Across the top of the rover's mast lies a bar that carries cameras and antennas. Measure from the mast's centre line, left positive.

- The mast grips the bar at +135 and −135 mm, in clamps 19 mm wide.
- A camera on its pan-tilt unit, about 5 kg in all, sits on two more such clamps at 570 and 674 mm.
- A whip antenna stands in another at −245 mm.
- A 0.45 kg rod antenna stands in an aluminium socket welded to the right end, with its axis at −675 mm; the socket is 30 mm wide along the bar.

All clamps will be bored to your size. Their M6 screws pass 28 mm either side of the bar's axis. The camera must hold its aim while driving, so allow 3 g and keep static sag under 1 mm. We build one a year, for −35 °C and wind.

Clamps that can be turned and slid before tightening suit a round bar, and a tube gives the most stiffness for its mass so high up. I choose 6061-T6 tube, 38.1 mm with a 3.2 mm wall, which also welds to the antenna's socket. It leaves room beside the clamp screws.

The camera is the case that matters. Its 5 kg hang 478 mm beyond the mast's clamp, which with the tube's own weight makes about 25 N m. On a section modulus of 2.8 cm³ that is 9 MPa, and 27 MPa at 3 g. The sag at the camera is about 0.5 mm if the mast's clamps hold the bar stiffly, and about 0.8 mm if they let it pivot.

The bar runs from −660 mm, where the socket's near face lies, to +735 mm, some 50 mm past the outer camera clamp. That makes 1395 mm. It is sawn to length and has no holes, because everything clamps on or is welded to the end.

The model, in CadQuery:

```python
"""Sensor bar."""

import cadquery as cq

BAR_D = 38.1
BAR_X = (-660, 735)
TUBE_WALL = 3.175

result = (
    cq.Workplane("YZ", origin=(BAR_X[0], 0, 0))
    .circle(BAR_D / 2)
    .circle(BAR_D / 2 - TUBE_WALL)
    .extrude(BAR_X[1] - BAR_X[0])
)
```
